A syringe that turns a toy arm pushes against a small upright stand on the base. The stand's head plate is thin and faces the push. This part crosses it at right angles, along the syringe, and roots it in the base.

Datum: the base's top face, below the head plate's middle.

- Syringe axis: 24.5 mm up. Push 25 N, pull 9 N.
- Barrel: 14.4 mm in diameter, above one half of this part, and must swing clear of it.
- Head plate: 3 mm thick. It comes down from above over this part, with a slot from its lower edge up to a height of 8.4 mm.
- Base: a mortise 3.2 mm wide, 23.2 mm long over its round ends and 6 mm deep, which takes a tenon 20 mm long.
- 20,000 a year.

The push acts 24.5 mm up, so it tips the stand with 25 x 24.5 = 610 N mm. The foot has to resist that along the syringe.

It is 34 mm long at the base and the mortise is 23.2 mm long, so 5.4 mm bears on the top face beyond each end of the mortise. The tenon is 5.5 mm deep, which leaves 0.5 mm for glue below it. Plywood of 3 mm suits the mortise, and the outline is routed.

The top is an arc that rises to 15.5 mm. The barrel's underside is at 17.3 mm, so it has nearly 2 mm of clearance. A slot from the top down to 7.6 mm takes the head plate, and the two halves lock.

Below that slot 13 mm of depth remains. Even with the whole moment there, the stress is 610 / 86 = 7 N/mm². The tenon's roots have cutter relief inside the mortise, so the shoulders sit flat.

The part in FreeCAD (millimetres):

```python
"""Stand foot, drawn lying flat: x runs along the syringe, y up from the base's top face.
Its thickness runs from z = 0 to 3, so the brief's datum is at z = 1.5."""

import FreeCAD as App
import Part
from FreeCAD import Vector

PLY = 3
SLOT = 3.2  # glued slot for one sheet
INSIDE_R, CORNER_ROOM = 0.8, 0.4  # a slot's corners are routed round, not die-cut square, and it runs on past what it takes
STAND_FOOT_L, STAND_FOOT_H, STAND_LAP = 34, 15.5, 8
STAND_TENON_L = 20
STAND_TENON_H = 5.5


def relief(x, way):
    """Room for the cutter at a tenon's root. It runs along the tenon, so its mortise hides it."""
    return Part.Arc(
        Vector(x, 0, 0), Vector(x + way * INSIDE_R, -INSIDE_R, 0), Vector(x, -2 * INSIDE_R, 0)
    ).toShape()


def notch(width=SLOT, length=30):
    """An open slot along +x; what it takes stops at the origin."""
    box = Part.makeBox(length, width, PLY, Vector(-CORNER_ROOM, -width / 2, 0))
    return box.makeFillet(INSIDE_R, [e for e in box.Edges if e.BoundBox.ZLength > PLY / 2])


def at(x, y, angle=0):
    return App.Placement(Vector(x, y, 0), App.Rotation(Vector(0, 0, 1), angle))


half, tenon = STAND_FOOT_L / 2, STAND_TENON_L / 2
root = -2 * INSIDE_R
profile = Part.Wire([
    Part.Arc(Vector(half, 0, 0), Vector(0, STAND_FOOT_H, 0), Vector(-half, 0, 0)).toShape(),
    Part.makeLine(Vector(-half, 0, 0), Vector(-tenon, 0, 0)),
    relief(-tenon, 1),
    Part.makeLine(Vector(-tenon, root, 0), Vector(-tenon, -STAND_TENON_H, 0)),
    Part.makeLine(Vector(-tenon, -STAND_TENON_H, 0), Vector(tenon, -STAND_TENON_H, 0)),
    Part.makeLine(Vector(tenon, -STAND_TENON_H, 0), Vector(tenon, root, 0)),
    relief(tenon, -1),
    Part.makeLine(Vector(tenon, 0, 0), Vector(half, 0, 0)),
])
foot = Part.Face(profile).extrude(Vector(0, 0, PLY))
foot = foot.cut(notch().transformed(at(0, STAND_LAP, 90).toMatrix()))

result = foot
Part.show(result)
```
